- Job: inside a wheelchair's frame rail, spread the pull of one screw from the middle of the rail's outer wall to its top and bottom walls.
- Rail: aluminium box tube 50 high × 25 wide, 2 mm walls. The inside is 46 × 21 mm with 1 mm corner radii.
- Screw: M6, crossing the rail at mid-height. It holds the plate that carries a drive wheel.
- A 12 mm diameter spacer enters through the inner wall and presses the part against the outer wall. The spacer's length can be chosen to suit.
- Load: 2,400 N outward along the screw, if the next screw is slack.
- Access: only through the rail's open end, before it is plugged.
- Outdoor use; 40 a year.

The 2 mm wall is the problem. If 50 mm of its length shared the load, 2,400 N in the middle of a 46 mm span would give about 830 MPa, beyond 6061-T6. A stiff bar across the span cures that.

I make it 43 mm high, which leaves 1.5 mm at each end. It clears the 1 mm corner radii, slides along the rail, and still bears close to the top and bottom walls. At 8 mm thick and 25 mm wide, less the 6.6 mm hole, bending is 2,400 × 43 / 4 over 196 mm³, or 131 MPa.

A 25 × 8 bar is a stock section, so the part is a sawn length of 6061 with one drilled hole. It is the same metal as the rail, which avoids a galvanic couple in a damp tube. It is symmetrical, so either face may meet the wall.

Nothing in the bar's shape keeps it at the screw. With the screw out it would drop 1.5 mm, block the screw's way, and could slide off inside the plugged rail. So before the rail is plugged, the bar is lined up on a drift through the screw's hole and bonded to the outer wall with epoxy, its own hole kept clear. The screw's pull presses the bar against that wall, so the bond has little more to hold than the bar's own 22 g.

CAD program (FreeCAD, mm):

```python
"""Rail doubler."""

import FreeCAD as App
import Part
from FreeCAD import Vector

CLEAR = {3: 3.4, 4: 4.5, 5: 5.5, 6: 6.6, 8: 9, 10: 11}  # clearance holes, ISO 273
DOUBLER = (25, 43, 8)  # flat bar under each spacer in a lower rail, which takes the screw's pull to the top and bottom walls

size = 6

bar = Part.makeBox(*DOUBLER, Vector(-DOUBLER[0] / 2, -DOUBLER[1] / 2, 0))
bar = bar.cut(Part.makeCylinder(CLEAR[size] / 2, DOUBLER[2]))  # a drift through it lines the bar up while it is bonded to the rail's outer wall

result = bar
Part.show(result)
```
